The works of a small spring motor need closing and their free shaft ends holding. From the drum's axis at the parting plane, with x rearward, y up and this half toward +z, three ends reach z 9: the 2 mm drum shaft at the origin, a 1.5 mm rotor pivot at (6.1, -22.3) turning at up to 39 Hz, and a 1.5 mm idler shaft that slides 1.5 mm from (-2.4, -13.8) toward 170 degrees. Drum and idler end at z 7.45, and the idler's wheel, 10.6 mm in radius, at 7.3. The other half is 34 x 47.5 mm, top at y 14.1, with 4.4 mm spigots 2.5 mm high at (13.5, 10.6) and (-13.5, -29.9), piloted for 2 x 8 screws. A 0.8 mm cord leaves rearward at y 3.5, and a 14.4 mm hole in card at (-6.5, 16.6) steadies the top. A 5 mm post, 7 mm high, at (-6, -33.4), z 12.8, leaning 5 degrees forward, takes a screw with 47 N. Yearly need: 50,000.

It goes on blind over three shafts, and that shapes it. In moulded ABS with 1.2 mm walls, every seat has a 0.4 mm lead-in, and the corner sockets take the spigots before the shafts arrive.

The bearing faces stand at z 7.6, which leaves 0.15 mm of end play over drum and idler. The idler's seat is a slot. Round it runs a flat track from 8.4 to 12.8 mm radius, level with the bearings: a wheel that tilts in its slot slides on this track and meets no edge.

Screw heads sit in 4.2 mm wells, on 1.2 mm of floor over the spigots. The foot is a saddle with a 2 mm seat; it straddles the post with 0.2 mm on each side, so the post locates it. At the parting lie its halves of a 14 mm stud for the card and of the cord's rounded hole. Everything draws along z, so a two-plate mould is enough.

The model, in CadQuery:

```python
"""Motor cover."""

from math import cos, radians, sin, tan
import cadquery as cq

HEM_Z = 31.5
BODY_H = 48.5
FLOOR_T = 1.5
DRAFT, ROOT_R = 1, 0.4  # of moulded walls, and the blend at the foot of ribs and bosses
MOUNT_X, MOUNT_Y, MOUNT_D, MOUNT_H = 12.8, -6, 5, 7
FOOT_T, FOOT_PLAY, FOOT_LIFT = 2, 0.2, 0.3  # a foot is a saddle that straddles its post
INNER_LEAN = 5
CASE_D, CASE_H, CASE_HALF, CASE_WALL, CASE_CORNER_R = 34, 47.5, 10, 1.2, 3.5
CASE_TOP = 14.1  # above the drum's axis
STUD_D, STUD_Y, STUD_H, STUD_CHAMFER = 14, -6.5, 3.5, 1.2
BOSS_Z = 7.6
RUN_PLAY, SEAT_PLAY, END_PLAY, LEAD_IN = 0.15, 0.1, 0.15, 0.3  # end play is at each end
FUNNEL = 0.4  # the lead-in of the shafts' seats, which are joined blind
GUARD_IN_R, GUARD_OUT_R = 8.4, 12.8  # a flat track in the cover over the idler's teeth: cocked in its slots, it meets no edge
CLEAR_D = 2.3
WELL_D = 4.2
POST_D, SPIGOT_D, SPIGOT_H = 6.2, 4.4, 2.5  # the spigots enter the cover 1.1 before the shafts do
GUIDE_D, GUIDE_Y = 1.5, 3.5  # the cord's way out
MODULE = 0.5
DRUM_TEETH, WHEEL_TEETH, PINION_TEETH = 48, 40, 8  # 6 x 5: the rotor runs 30 times as fast as the drum
FURTHER = 0.1
IDLER_ANGLE, ROTOR_ANGLE = 260, 315  # from drum to idler, and from idler to rotor
SLOT_TRAVEL = 1.5  # it parts idler and pinion by 1.25; their teeth are 0.9 deep in mesh
DRUM_SHAFT_D = 2
SHAFT_D = 1.5
SHAFT_L = 18


def polar(length, angle, start=(0, 0)):
    return (start[0] + length * cos(radians(angle)), start[1] + length * sin(radians(angle)))


TOP_Z = HEM_Z + BODY_H
FLOOR_Z = HEM_Z - FLOOR_T
BLOCK_Z = FLOOR_Z  # height of the surface that the motor and its post stand on
DRUM_Z = BLOCK_Z + CASE_H - CASE_TOP
FOOT_W, FOOT_REACH = MOUNT_D + 2 * (FOOT_PLAY + CASE_WALL), MOUNT_X + MOUNT_D / 2
SCREW_Z = SPIGOT_H + END_PLAY + CASE_WALL
INSIDE_Z = CASE_HALF - CASE_WALL
SEAT_Z = SHAFT_L / 2 + END_PLAY
IDLER_AT = polar(MODULE * (DRUM_TEETH + PINION_TEETH) / 2, IDLER_ANGLE)
ROTOR_AT = polar(MODULE * (WHEEL_TEETH + PINION_TEETH) / 2 + FURTHER, ROTOR_ANGLE, IDLER_AT)
SLOT_ANGLE = IDLER_ANGLE - 90
SLOT_AT = polar(SLOT_TRAVEL / 2, SLOT_ANGLE, IDLER_AT)
CORNER_X = CASE_D / 2 - CASE_CORNER_R
SCREWS_AT = [(CORNER_X, CASE_TOP - CASE_CORNER_R), (-CORNER_X, CASE_TOP - CASE_H + CASE_CORNER_R)]
GUIDE_X = (CASE_D - CASE_WALL) / 2


def case_form(inset=0):
    """The outside of the cover, or with inset its hollow."""
    section = (
        cq.Sketch()
        .rect(CASE_D - 2 * inset, CASE_H - 2 * inset)
        .vertices()
        .fillet(CASE_CORNER_R - inset)
    )
    form = (
        cq.Workplane("XY", origin=(0, CASE_TOP - CASE_H / 2, 0))
        .placeSketch(section)
        .extrude(CASE_HALF - inset, taper=DRAFT)
        .faces(">Z")
        .edges()
        .fillet(1.5 * CASE_WALL - inset)
    )
    # half of the stud, hollow like the rest
    r, top, crown = STUD_D / 2 - inset, TOP_Z + STUD_H - DRUM_Z - inset, STUD_CHAMFER - inset / 2
    stud = (
        cq.Workplane("XY", origin=(STUD_Y, 0, 0))
        .polyline([(0, 0), (r, 0), (r, top - LEAD_IN - crown), (r - crown, top - LEAD_IN), (0, top)])
        .close()
        .revolve(180, (0, 0, 0), (0, -1, 0))
    )
    return form.union(stud)


def foot():
    """The saddle on the cover's side. It is drawn with its half of the mould, so its screw has an open slot."""
    root = CASE_HALF - 1.5 * CASE_WALL
    draft = (MOUNT_X - root) * tan(radians(DRAFT / 2))  # it has its sizes at the screw
    half, top = FOOT_W / 2 + draft, MOUNT_H + FOOT_T + draft
    inner, roof = FOOT_W / 2 - CASE_WALL - draft, MOUNT_H - draft

    def sole(x):
        """The point at x where the leaning leg ends, level with the case's bottom."""
        return (x, FOOT_LIFT / cos(radians(INNER_LEAN)) - x * tan(radians(INNER_LEAN)))

    saddle = (
        cq.Workplane("XY", origin=(0, 0, root))
        .polyline([
            sole(inner), sole(half),
            (half, top - CASE_WALL), (half - CASE_WALL, top),
            (CASE_WALL - half, top), (-half, top - CASE_WALL),
            sole(-half), sole(-inner),
            (-inner, roof), (inner, roof),
        ])
        .close()
        .extrude(FOOT_REACH - root, taper=DRAFT / 2)
    )
    screw = cq.Workplane("XZ", origin=(0, MOUNT_H, MOUNT_X))
    hole = screw.circle(CLEAR_D / 2).extrude(2 * FOOT_T, both=True)
    root_x, tip_x = CLEAR_D / 2, (CLEAR_D + LEAD_IN) / 2
    slot = (
        screw.polyline([(-root_x, 0), (root_x, 0), (tip_x, MOUNT_D), (-tip_x, MOUNT_D)])
        .close()
        .extrude(2 * FOOT_T, both=True)
    )
    return (
        saddle.cut(hole)
        .cut(slot)
        .rotate((0, 0, 0), (0, 0, 1), INNER_LEAN)
        .translate((MOUNT_Y, CASE_TOP - CASE_H, 0))
    )


def cord_guide():
    """The rounded hole that the cord leaves by; each half has half of it."""
    r, flare = GUIDE_D / 2, CASE_WALL / 2
    return (
        cq.Workplane("XY", origin=(GUIDE_X, GUIDE_Y, 0))
        .moveTo(-CASE_WALL, 0)
        .lineTo(CASE_WALL, 0)
        .lineTo(CASE_WALL, r + flare)
        .lineTo(flare, r + flare)
        .threePointArc((0, r), (-flare, r + flare))
        .lineTo(-CASE_WALL, r + flare)
        .close()
        .revolve(360, (0, 0, 0), (1, 0, 0))
    )


def pin(at, d, start, end, taper=DRAFT):
    """A round boss or cored hole, d across at start and narrowing toward end."""
    return cq.Workplane("XY", origin=(*at, start)).circle(d / 2).extrude(end - start, taper=taper)


def lead_in(at, d, z, size=LEAD_IN):
    """The chamfer at the mouth of a hole that goes up from z."""
    return cq.Workplane(
        obj=cq.Solid.makeCone(d / 2 + size, d / 2 - LEAD_IN, size + LEAD_IN, cq.Vector(*at, z), cq.Vector(0, 0, 1))
    )


def bearing(part, at, d):
    """Adds a boss with a blind seat for the end of a shaft."""
    return (
        part.union(pin(at, d + 2 * CASE_WALL, BOSS_Z, INSIDE_Z, taper=-DRAFT))
        .cut(pin(at, d, BOSS_Z, SEAT_Z, taper=0))
        .cut(lead_in(at, d, BOSS_Z, FUNNEL))
    )


def clutch_slot(height, grow=0, taper=0):
    """The slot that the idler's shaft rides in."""
    width = SHAFT_D + RUN_PLAY + 2 * grow
    return (
        cq.Workplane("XY", origin=(*SLOT_AT, BOSS_Z))
        .slot2D(SLOT_TRAVEL - RUN_PLAY + width, width, SLOT_ANGLE)
        .extrude(height, taper=taper)
    )


cover = (
    case_form()
    .union(foot())
    .cut(case_form(CASE_WALL))
    .union(clutch_slot(INSIDE_Z - BOSS_Z, CASE_WALL, taper=-DRAFT))
    # the slot from its mouth to its floor, with a lead-in
    .cut(clutch_slot(SEAT_Z - BOSS_Z))
    .cut(clutch_slot(FUNNEL, FUNNEL, taper=45))
)
# the blend at the foot of the slot's boss
cover = cover.edges(
    cq.selectors.BoxSelector(
        (SLOT_AT[0] - 4, SLOT_AT[1] - 4, INSIDE_Z - 0.1),
        (SLOT_AT[0] + 4, SLOT_AT[1] + 4, INSIDE_Z + 0.1),
        boundingbox=True,
    )
).fillet(ROOT_R)

# the track over the idler's teeth, flush with the bearings' faces
track_h = INSIDE_Z - BOSS_Z
track_draft = track_h * tan(radians(DRAFT))
track = (
    cq.Workplane("XZ", origin=(*SLOT_AT, BOSS_Z))
    .polyline([
        (GUARD_IN_R, 0),
        (GUARD_OUT_R, 0),
        (GUARD_OUT_R + track_draft, track_h),
        (GUARD_IN_R - track_draft, track_h),
    ])
    .close()
    .revolve(360, (0, 0, 0), (0, 1, 0))
)
cover = cover.union(track)
cover = bearing(cover, (0, 0), DRUM_SHAFT_D + SEAT_PLAY)
cover = bearing(cover, ROTOR_AT, SHAFT_D + RUN_PLAY)
for at in SCREWS_AT:
    cover = (
        cover.union(pin(at, POST_D, 0, INSIDE_Z, taper=-DRAFT))
        .cut(pin(at, SPIGOT_D + RUN_PLAY, 0, SPIGOT_H + END_PLAY))
        .cut(pin(at, WELL_D, SCREW_Z, CASE_HALF, taper=-DRAFT))
        .cut(pin(at, CLEAR_D, SCREW_Z - CASE_WALL, SCREW_Z, taper=0))
    )
cover = cover.cut(cord_guide())

result = cover
```
